This housing sits between a crawler's hydraulic motor and its gear, and holds the parking brake's piston and springs. Lengths run from the motor's face.

- Motor: pilot 82.55 × 6.35. Four M10 screws on a 75.2 square pass through to the gear's spindle, whose face lies at 62 and has a 74 bore to centre in.
- Piston: 80 mm head and 58 mm nose, both with O-rings. Its shoulder rests at 32, lifts 1.2 towards the motor and needs 2 mm the other way for wear. Oil must enter between 26.5 and 34.
- Spring plate: 82 across, from 10 to 15, held by a circlip DIN 472 82 × 2.5.
- Oil: 12 MPa, by a 6 mm pipe that rises from an M10 × 1 port in the rear face. A second port above bleeds it.
- One housing must suit both sides of the machine, turned over.
- Sealed against mud. 600 a year.

Turned over, the upper port becomes the lower one, so both must be able to feed or bleed. I put them 24 mm above and below the axis. The chamber reaches 40 mm above it, so about 2.5 mL of air stays over the bleed hole; 12 MPa squeezes it to almost nothing, at the cost of 2.5 mL more oil at each release. Along the axis they stand 11 mm apart; in line, the plug would sit in the way of the rising pipe.

The body is C45 square bar, milled from 100 mm to 96 mm across, which gives flat port faces and corners for the four screws. Away from the ports, 8 mm of wall stands between the 80 mm bore and the flat sides: 12 MPa × 40 / 8 = 60 MPa.

All bores are turned in one chucking, so piston head and nose stay in line. They step from 82.55 through 80 to 58 mm. Long 20 degree lead-ins let the O-rings enter uncut. The one into the 80 mm bore falls 1.275 mm a side, so it is 3.5 mm long; the 2.75 mm that serves the 58 mm bore would make it 25 degrees. It ends at 19, and the O-ring's groove in the lifted piston starts at 19.8, so the ring stays in the bore. The step at 34 leaves the piston its 2 mm for wear.

A 3 mm spigot centres the housing in the spindle, and both end faces have O-ring recesses. Each port's 3 mm oil hole is drilled off centre, to reach the chamber clear of the piston's O-ring.

The model, in CadQuery:

```python
"""Brake housing.

The motor's face lies at z = -92, and Z points to the gear. The rear face is at -X.
+Y is up on the machine's right side and down on its left.
"""

import cadquery as cq

RIGHT, LEFT = 1, -1
SIDES = (RIGHT, LEFT)
LEAD = 0.5  # lead-in chamfer of small seats and shaft ends
RING_LEAD, RING_RAMP = 1, 2.75  # 20 degree lead-in that an O-ring passes: a side, and its length
CLIP_GROOVE_W = {2.5: 2.65, 4: 4.15}  # DIN 472, by the ring's thickness
CLEARANCE_HOLE = {6: 6.6, 8: 9, 10: 11, 12: 13.5}
SPIGOT_END = -30
BRAKE_SQUARE, BRAKE_CORNER, BRAKE_L = 96, 5, 62
MOTOR_FACE = SPIGOT_END - BRAKE_L
MOTOR_PILOT_D = 82.55
TIE_SQUARE = 75.2
BRAKE_BORE, PISTON_D, BRAKE_STEP = 58, 80, -58
BRAKE_PILOT_L = 3
BRAKE_RING, MOTOR_RING, FACE_RING_SINK = (86, 2), (82, 2), 1.5  # O-rings in the housing's end faces
DISC_BORE = 74
BRAKE_CLIP = dict(groove=85.5, t=2.5, lug=8.5, width=7, hole=3, gap=10)  # DIN 472 82 x 2.5
SPRING_PLATE_AT = MOTOR_FACE + 10
SPRING_PLATE_T = 5
SPRING_BASE = SPRING_PLATE_AT + SPRING_PLATE_T
PORT_OFFSET, PORT_AT = 24, {RIGHT: -67, LEFT: -56}  # each side's feed port; the other port's plug lies clear of the pipe


def half_section(points):
    """Half the section of a turned piece, as (radius, height), ready to revolve about Z."""
    return cq.Workplane("XZ").polyline(points).close()


def blind_hole(d, depth):
    """A drilled hole with its point, running down from z = 0."""
    return half_section([(0, 0), (d / 2, 0), (d / 2, -depth), (0, -depth - 0.18 * d)]).revolve()


def groove(r, floor_r, start, width):
    """The four corners of a square groove, in rising height."""
    return [(r, start), (floor_r, start), (floor_r, start + width), (r, start + width)]


PILOT_PLAY = 0.1  # off the shaft, on the diameter
FACE_GROOVE = (BRAKE_RING[0] / 2 - 0.4, BRAKE_RING[0] / 2 + 2.4)  # inner and outer radius
BRAKE_PILOT_R, MOTOR_RING_R = (DISC_BORE - PILOT_PLAY) / 2, MOTOR_RING[0] / 2 + 3
BRAKE_END, PLATE_ROOM = SPIGOT_END + BRAKE_PILOT_L, SPRING_BASE + 0.5
HEAD_RAMP = 3.5  # length of the 20 degree lead-in from the motor's pilot bore to the piston head's
BRAKE_INSIDE = [(MOTOR_RING_R, MOTOR_FACE), (MOTOR_RING_R, MOTOR_FACE + FACE_RING_SINK), (MOTOR_PILOT_D / 2 + LEAD, MOTOR_FACE + FACE_RING_SINK),
                (MOTOR_PILOT_D / 2, MOTOR_FACE + FACE_RING_SINK + LEAD), (MOTOR_PILOT_D / 2, PLATE_ROOM),
                (PISTON_D / 2, PLATE_ROOM + HEAD_RAMP), (PISTON_D / 2, BRAKE_STEP),
                (BRAKE_BORE / 2 + RING_LEAD, BRAKE_STEP), (BRAKE_BORE / 2, BRAKE_STEP + RING_RAMP), (BRAKE_BORE / 2, BRAKE_END)]
BRAKE_CLIP_GROOVE = (MOTOR_PILOT_D / 2, BRAKE_CLIP["groove"] / 2, SPRING_PLATE_AT - CLIP_GROOVE_W[BRAKE_CLIP["t"]], CLIP_GROOVE_W[BRAKE_CLIP["t"]])
PORT_THREAD_L, PORT_CORE_L = 9.6, 11.2  # M10 x 1
PORT_DRILL, PORT_DRILL_L, PORT_DRILL_AHEAD = 3, 19, 2.8  # the oil way leaves the port's floor off centre, clear of the piston's O-ring


pilot = (
    cq.Workplane("XY", origin=(0, 0, SPIGOT_END))
    .circle(BRAKE_PILOT_R)
    .extrude(BRAKE_PILOT_L)
    .faces(">Z")
    .edges()
    .chamfer(LEAD)
)
housing = (
    cq.Workplane("XY", origin=(0, 0, MOTOR_FACE))
    .rect(BRAKE_SQUARE, BRAKE_SQUARE)
    .extrude(BRAKE_L)
    .edges("|Z")
    .fillet(BRAKE_CORNER)
    .union(pilot)
    .cut(half_section([(0, MOTOR_FACE), *BRAKE_INSIDE, (0, BRAKE_END)]).revolve())
)
for sizes in (BRAKE_CLIP_GROOVE, (*FACE_GROOVE, SPIGOT_END - FACE_RING_SINK, FACE_RING_SINK)):
    housing = housing.cut(half_section(groove(*sizes)).revolve())

tie_holes = (
    cq.Workplane("XY", origin=(0, 0, MOTOR_FACE))
    .rarray(TIE_SQUARE, TIE_SQUARE, 2, 2)
    .circle(CLEARANCE_HOLE[10] / 2)
    .extrude(BRAKE_L)
)
housing = housing.cut(tie_holes)

for side in SIDES:  # the lower feeds the piston, the upper bleeds it
    port = cq.Workplane(
        cq.Plane(origin=(-BRAKE_SQUARE / 2, -side * PORT_OFFSET, PORT_AT[side]), xDir=(0, 0, 1), normal=(-1, 0, 0))
    )
    drill_at = port.plane.location * cq.Location((side * PORT_DRILL_AHEAD, 0, 0))
    housing = (
        housing.cut(port.circle(10 / 2).extrude(-PORT_THREAD_L))
        .cut(port.circle(9 / 2).extrude(-PORT_CORE_L))
        .cut(cq.Workplane(obj=blind_hole(PORT_DRILL, PORT_DRILL_L).val().moved(drill_at)))
    )

result = housing
```
